Between fork cheeks 71 mm apart, whose ends are rounded at 59 mm radius, tilts the housing of a painting robot's last drive. From the crossing of tilt and roll axes, a reducer output (62 mm across, eight M4 threads and a 4 mm pin hole on 46 mm) meets it 31 mm to one side. A hollow pivot (56 mm pilot, 72 mm flange, six M3 screws on 64 mm) meets it 31 mm to the other side and brings in the leads. The roll gearhead seats 97 mm ahead, with a 64 mm pilot, an 84 mm flange and eight M3 screws on 74 mm; its 40 mm square motor ends 40 mm behind the crossing. An 80 × 62 mm rear cover has M3 screws 69 × 40 mm apart. Gauges 5 mm thick find both axes' zeros: a pin through the cheek on the reducer's side, 43 mm ahead of the crossing and 30 mm below it, and a key in a notch at the top of the tool flange's rim. Tilting torque peaks at 74 N m. Solvent mist surrounds it; 300 a year.

The housing must be narrow between the cheeks and wide at the gearhead. I sand cast it in A356 round one core, heat treat it to T6 and mill the seats.

The block is 66 mm wide, 2.5 mm clear of each cheek. Only beyond 59 mm from the tilt axis, past the rounded cheeks, does a round nose widen to 88 mm for the 84 mm flange. The room inside is 56 × 47.5 mm, which leaves space for leads beside the 40 mm motor. The motor enters from the front on its gearhead, and the open back gives access to its plugs.

The reducer's M4 screws are driven from inside. Their heads span 46 + 7 = 53 mm, so they and the key pass through the pivot's 56 mm opening opposite, before the pivot is fitted. Spot faces leave 5.5 mm of wall under the heads. By friction the screws hold 8 × 4 kN × 0.15 × 0.023 m = 110 N m, against 74.

CAD program (build123d, mm):

```python
"""Wrist body."""

import functools
import math
from typing import NamedTuple
from build123d import *

DRAFT = 1.3  # of all sand castings
STOCK = 2.5  # machining stock on cast faces
GRIP = 0.02
PIN = 4
PIN_LENGTH = 8
GAUGE = 5  # the key or pin that finds an axis's zero
PITCH = {3: 0.5, 4: 0.7, 5: 0.8, 6: 1, 8: 1.25, 10: 1.5, 12: 1.75, 14: 1.5, 16: 2, 36: 1.5}
CLEAR = {3: 3.4, 4: 4.5, 5: 5.5, 6: 6.6, 8: 9, 10: 11, 12: 13.5, 16: 18}
UP = (0, 0, 1)
FRONT = (1, 0, 0)
REAR = (-1, 0, 0)
LEFT = (0, 1, 0)
RIGHT = (0, -1, 0)
STANDING = (Align.CENTER, Align.CENTER, Align.MIN)


class Holes(NamedTuple):
    """A pattern of holes that go down from a face: drilled, reamed or tapped."""

    face: Plane
    points: list
    d: float
    depth: float
    kind: str = "drilled"
    blind: bool = False
    sink: tuple = ()  # diameter and height of a counterbore or spot face above the face


class Seat(NamedTuple):
    """A round pocket or bore that goes down from a face, with its lead-in chamfer."""

    face: Plane
    d: float
    depth: float
    lead: float = 0


class Notch(NamedTuple):
    """Half of an axis's zero mark: a slot along the face's x, between two centres. At zero the gauge drops into both halves."""

    face: Plane
    start: float
    end: float
    depth: float = 4


def face_at(x, y, z, normal):
    return Plane((x, y, z), x_dir=UP if normal[0] else FRONT, z_dir=normal)


def polar(radius, angle):
    return radius * math.cos(math.radians(angle)), radius * math.sin(math.radians(angle))


def ring(circle, count, start=None):
    """Points on a bolt circle, by default to both sides of x."""
    return [polar(circle / 2, (180 / count if start is None else start) + 360 * k / count) for k in range(count)]


def grid(xs, ys):
    return [(x, y) for x in xs for y in ys]


def both(size):
    return -size, size


def rectangle(x0, x1, y0, y1, radius):
    return [(x0, y0, radius), (x1, y0, radius), (x1, y1, radius), (x0, y1, radius)]


def rounded(corners, inset=0):
    """The face inside corners (x, y) or (x, y, radius), counter-clockwise, drawn in by inset."""
    points, bends = [Vector(*c[:2]) for c in corners], []
    for k, point in enumerate(points):
        before, after = (point - points[k - 1]).normalized(), (points[(k + 1) % len(points)] - point).normalized()
        turn = math.atan2(before.cross(after).Z, before.dot(after))
        inward = Vector(-(before + after).Y, (before + after).X).normalized()
        point, side = point + inward * (inset / math.cos(turn / 2)), math.copysign(1, turn)
        radius = max(corners[k][2] - side * inset, 1) if len(corners[k]) > 2 else 0
        reach = radius * math.tan(abs(turn) / 2)
        bends.append((point - before * reach, point + inward * (side * radius * (1 / math.cos(turn / 2) - 1)), point + after * reach))
    edges = []
    for (start, middle, end), following in zip(bends, bends[1:] + bends[:1]):
        if (end - start).length > 1e-6:
            edges.append(Edge.make_three_point_arc(start, middle, end))
        if (following[0] - end).length > 1e-6:
            edges.append(Edge.make_line(end, following[0]))
    return Face(Wire(edges))


def turned(profile, at=Plane.XY, mode=Mode.ADD):
    """Revolves the corners (radius, z) about the plane's z."""
    revolve(Location(at) * Rot(90, 0, 0) * rounded(profile), Axis(at.origin, at.z_dir), mode=mode)


def prism(corners, at, amount, mode=Mode.ADD):
    extrude(at * rounded(corners), amount, dir=at.z_dir, mode=mode)


def rod(at, d, length, mode=Mode.ADD):
    with Locations(at):
        Cylinder(d / 2, length, align=STANDING, mode=mode)


def drafted(outline, up, down=0, edge=0, at=Plane.XY):
    """A cast slab that tapers to both sides of its parting, with rounded edges."""
    halves = []
    for height in (up, down)[: 1 + bool(down)]:
        with BuildPart() as half:
            extrude(outline, height, taper=DRAFT)
            if edge:
                fillet(half.faces().sort_by(Axis.Z)[-1].edges(), edge)
        halves.append(half.part.solid())
    return at * (halves[0].fuse(halves[1].mirror(Plane.XY)) if down else halves[0])


def places(holes, lift=0):
    return [Location(holes.face) * Pos(x, y, lift) for x, y in holes.points]


def core_size(d):
    return round(round((d - PITCH[d]) / 0.05) * 0.05, 2)


def drill_size(holes):
    if holes.kind == "tapped":
        return core_size(holes.d)
    return round(holes.d) - 0.25 if holes.kind == "reamed" else holes.d


def drilled_depth(holes):
    """A blind hole is drilled on past its thread or its reamed length."""
    return holes.depth + {"tapped": 3 * PITCH.get(holes.d, 0), "reamed": 1.5, "drilled": 0}[holes.kind] * holes.blind


def drill(*patterns):
    for holes in patterns:
        r, profile = holes.d / 2, [(0, 0), (0, -holes.depth), (holes.d / 2, -holes.depth), (holes.d / 2, 0)]
        if holes.blind:
            core, deep = drill_size(holes) / 2, drilled_depth(holes)
            profile[1:2] = [(0, -deep - 0.6 * core)] + [(core, -deep), (core, -holes.depth)] * (core < r)
        if holes.sink:
            profile = [(0, holes.sink[1]), *profile[1:], (holes.sink[0] / 2, 0), (holes.sink[0] / 2, holes.sink[1])]
        with BuildPart() as cutter:
            turned(profile)
        with Locations(*places(holes)):
            add(cutter.part, mode=Mode.SUBTRACT)


def bore(*seats):
    for face, d, depth, lead in seats:
        mouth = [(d / 2, -lead), (d / 2 + lead, 0)] if lead else [(d / 2, 0)]
        turned([(0, 0), (0, -depth), (d / 2, -depth), *mouth], face, Mode.SUBTRACT)


def notch(*marks):
    for face, start, end, depth in marks:
        with BuildSketch(face) as slot:
            with Locations(((start + end) / 2, 0)):
                SlotCenterToCenter(end - start, GAUGE)
        extrude(slot.sketch, -depth, mode=Mode.SUBTRACT)


def clearance(face, points, m, depth, sink=()):
    return Holes(face, points, CLEAR[m], depth, sink=sink)


def tapped(face, points, m, depth, blind=True, sink=()):
    return Holes(face, points, m, depth, "tapped", blind, sink)


def pinned(face, points, grip=GRIP):
    """Holes for small dowels, which are pressed into one piece and slide into the other."""
    return Holes(face, points, PIN - grip, PIN_LENGTH / 2 + 0.5 * (not grip), "reamed", True)


class Reducer(NamedTuple):
    """A sealed reducer with its own output bearing: output face on z = 0, input side toward +z."""

    name: str
    ratio: int
    output: float  # diameter of the output, which is its pilot
    nose: float  # the case begins here
    body: float  # pilot diameter of the case
    flange: float
    front: float  # the flange's two faces
    seat: float
    length: float
    circle: float  # screws of the case
    count: int
    m: int
    out_circle: float  # threads of the output
    out_count: int
    out_m: int
    shaft: float  # the input: outside, bore, end
    bore: float
    end: float
    grams: int


J5 = Reducer("strain wave reducer, shaft unit 20, 80 to 1, 34 N m", 80, 62, 4, 74, 95, 13, 21, 45, 84, 12, 3, 46, 8, 4, 14, 0, 58, 1150)
J6 = Reducer("strain wave reducer, gearhead 17, 50 to 1, 16 N m", 50, 54, 3, 64, 84, 7, 14, 41, 74, 8, 3, 40, 8, 3, 16, 8, 36, 700)
FORK_HALF = 72
FORK_GAP = 35.5
J5_Y = 31
FORK_ZERO = Holes(face_at(0, FORK_HALF, 0, LEFT), [polar(52.5, 35)], GAUGE, FORK_HALF - FORK_GAP, "reamed")  # through the cheek on the reducer's side
WRIST_HALF, WRIST_HIGH, WRIST_REAR = 33, 42, -50
J6_X = 111  # the reducer's output face
NOSE = [(30, 56), (32.5, 59), (44, 87)]  # radius and x
WRIST_ROOM, WRIST_ROOM_END = rectangle(-28, 28, -25, 22.5, 6), 56
WRIST_CAP_POINTS = grid(both(34.5), both(20))
WRIST_BACK = face_at(WRIST_REAR, 0, 0, REAR)
WRIST_CAP_THREADS = tapped(WRIST_BACK, WRIST_CAP_POINTS, 3, 7)
J6_SEAT = Seat(face_at(J6_X - J6.seat, 0, 0, FRONT), J6.body, J6.length - J6.seat + 1, 0.5)
J6_CASE_THREADS = tapped(J6_SEAT.face, ring(J6.circle, J6.count), J6.m, 7)
J5_OUT_SEAT = Seat(face_at(0, WRIST_HALF, 0, LEFT), J5.output, WRIST_HALF - J5_Y, 0.5)
J5_OUT_HOLES = clearance(face_at(0, J5_Y - 5.5, 0, RIGHT), ring(J5.out_circle, J5.out_count), J5.out_m, 5.5, (8, 4))
WRIST_PIN = pinned(face_at(0, J5_Y, 0, LEFT), [(J5.out_circle / 2, 0)])
WRIST_ZERO = Holes(J5_OUT_SEAT.face, FORK_ZERO.points, GAUGE, 5, "reamed", True)
NOSE_ZERO = Notch(J6_SEAT.face, J6.flange / 2 - 1, NOSE[2][0] + 4)
TRUNNION_FLANGE = 72
TRUNNION_PILOT = 56
TRUNNION_POINTS = ring(64, 6)
TRUNNION_FACE = Seat(face_at(0, -WRIST_HALF, 0, RIGHT), TRUNNION_FLANGE + 2, WRIST_HALF - J5_Y)
TRUNNION_SEAT = Seat(face_at(0, -J5_Y, 0, RIGHT), TRUNNION_PILOT, 9, 0.5)
TRUNNION_THREADS = tapped(TRUNNION_SEAT.face, TRUNNION_POINTS, 3, 7)
J4_LINE = face_at(0, 0, 0, FRONT)


@functools.cache
def wrist_skin():
    """A block between the cheeks with a round nose; it parts on y = 0."""
    front = J6_X - J6.seat + STOCK
    with BuildPart() as skin:
        add(drafted(rounded([(-70, -WRIST_HIGH, 8), (45, -WRIST_HIGH, 30), (78, -28, 8), (78, 28, 8), (45, WRIST_HIGH, 30), (-70, WRIST_HIGH, 8)]), WRIST_HALF, WRIST_HALF, 4, Plane.XZ))
        split(bisect_by=face_at(WRIST_REAR - STOCK, 0, 0, FRONT))
        turned([(0, NOSE[0][1]), NOSE[0], (*NOSE[1], 6), (*NOSE[2], 15), (NOSE[2][0], front), (0, front)], J4_LINE)
    return skin.part


@functools.cache
def wrist_room():
    with BuildPart() as room:
        prism(WRIST_ROOM, WRIST_BACK.offset(STOCK + 1), WRIST_REAR - STOCK - 1 - WRIST_ROOM_END)
        rod(J4_LINE.offset(WRIST_ROOM_END - 4), J6.body - 2 * STOCK - 2, J6_X - J6.seat + STOCK + 5 - WRIST_ROOM_END)
    return room.part


with BuildPart() as wrist:
    add(wrist_skin())
    add(wrist_room(), mode=Mode.SUBTRACT)
    split(bisect_by=J6_SEAT.face, keep=Keep.BOTTOM)
    split(bisect_by=WRIST_BACK, keep=Keep.BOTTOM)
    bore(J6_SEAT, J5_OUT_SEAT, TRUNNION_FACE, TRUNNION_SEAT)
    drill(J6_CASE_THREADS, J5_OUT_HOLES, TRUNNION_THREADS, WRIST_CAP_THREADS, WRIST_PIN, WRIST_ZERO)
    notch(NOSE_ZERO)

result = wrist.part
```
